- Shields a cable harness on the outside of a robot's upper arm, and keeps it from sliding lengthwise.
- Datum: outer face of a 3 mm steel plate on the arm; x across the arm from its centreline, z along it from the plate's middle.
- Plate: x from -58 to 72 mm, z ±78 mm.
- Under the plate the arm has M5 threads at x = -20 and 14, z = ±55 mm; the plate has clearance holes there.
- Harness: 22 mm thick, lying on the plate along x = 50 mm. It hangs free beyond both ends and flexes as the joints turn.
- The arm swings at up to 210 degrees/s and may be brushed by pressings.
- Cutting dust in the air.
- Make 60 a year.

Two jobs meet here: a smooth shield, and a grip that does not crush the harness along its whole length. The guard is a block the size of the plate, 31 mm high, with a channel over the harness.

Most of the channel is 26 mm wide and 24 mm deep, so the harness lies loose. At z = ±55 mm two ribs, each 12 mm long, narrow it to 22 mm wide and 21 mm deep. They press the harness 1 mm against the plate and hold it there.

The harness has 2 mm of play at the channel's two ends, 17 mm beyond the ribs, so it rubs on the edges there once it bends by about 7 degrees. Square edges would in time cut into its jacket. The channel's edges at both ends are therefore rounded to 2.5 mm, and the ribs' edges to 1 mm, which leaves each rib 10 mm of full grip. Between the channel and the block's 6 mm corner the end face has only 3 mm of flat, and a radius of 3 mm would use up all of it.

The ribs are in line with the four screws, so the clamping force has a short way to go. The screw heads sit deep in wells on 7 mm of material, where nothing catches on them.

A 70 × 90 mm pocket beside the channel saves mass and leaves a 4 mm outer skin. The outer edges are chamfered 3 mm. PA12 printed from powder forms ribs and pocket without tooling.

The part in CadQuery (millimetres):

```python
"""Harness guard. Two ribs in its channel clamp the harness on the plate.

Drawn where it sits on the arm: x points outward, and the plate's outer face lies at x = 203.
The datum's x is y here, and the plate's middle lies at z = -325.
"""

import cadquery as cq

HARNESS = 22
COVER_T = 3
GUARD, GUARD_RIB, HARNESS_Y = (130, 156, 34), (12, 55), 50
GUARD_SCREWS = [(-20, -55), (-20, 55), (14, -55), (14, 55)]
SCREW_CLEARANCE, SCREW_HEAD, SCREW_GRIP = 5.5, 10.5, 10
MOUTH_ROUND, RIB_ROUND = 2.5, 1  # the harness flexes over these edges

(width, length, height), (rib, rib_at) = GUARD, GUARD_RIB
x, z = 200 + COVER_T, -325


def groove(start, end, width, depth, radius):
    """A groove along z, open on the plate, between these distances from the plate's middle."""
    return (
        cq.Workplane("XY", origin=(x, HARNESS_Y, z + start))
        .rect(2 * depth, width)
        .extrude(end - start)
        .edges("|Z")
        .fillet(radius)
    )


def round_mouth(part, at, width, depth, radius):
    """Rounds the edges at which a groove of this width and depth opens at this distance from the plate's middle."""
    mouth = cq.selectors.BoxSelector(
        (x - 0.5, HARNESS_Y - width / 2 - 0.5, z + at - 0.1),
        (x + depth + 0.5, HARNESS_Y + width / 2 + 0.5, z + at + 0.1),
        boundingbox=True,
    )
    return part.edges(mouth).fillet(radius)


guard = (
    cq.Workplane("YZ", origin=(x, 7, z))
    .rect(width, length)
    .extrude(height - COVER_T)
    .edges("|X")
    .fillet(6)
    .faces(">X")
    .edges()
    .chamfer(3)
)

# The groove squeezes the harness by 1 at the ribs
guard = guard.cut(groove(-length / 2, length / 2, HARNESS, HARNESS - 1, HARNESS / 2 - 0.5))
for start, end in ((-length / 2, -rib_at - rib / 2), (rib / 2 - rib_at, rib_at - rib / 2), (rib_at + rib / 2, length / 2)):
    guard = guard.cut(groove(start, end, HARNESS + 4, HARNESS + 2, HARNESS / 2))

for side in (-1, 1):
    for at in (rib_at - rib / 2, rib_at + rib / 2):
        guard = round_mouth(guard, side * at, HARNESS, HARNESS - 1, RIB_ROUND)
    guard = round_mouth(guard, side * length / 2, HARNESS + 4, HARNESS + 2, MOUTH_ROUND)

pocket = (
    cq.Workplane("YZ", origin=(200, -17, z))
    .rect(70, 90)
    .extrude(height - 4)
    .edges("|X")
    .fillet(6)
)
guard = guard.cut(pocket)

# Clearance holes, and counterbores down to the heads' seat
guard = (
    guard.copyWorkplane(cq.Workplane("YZ", origin=(200 + height, 0, z)))
    .pushPoints(GUARD_SCREWS)
    .cboreHole(SCREW_CLEARANCE, SCREW_HEAD, height - SCREW_GRIP)
)

result = guard
```
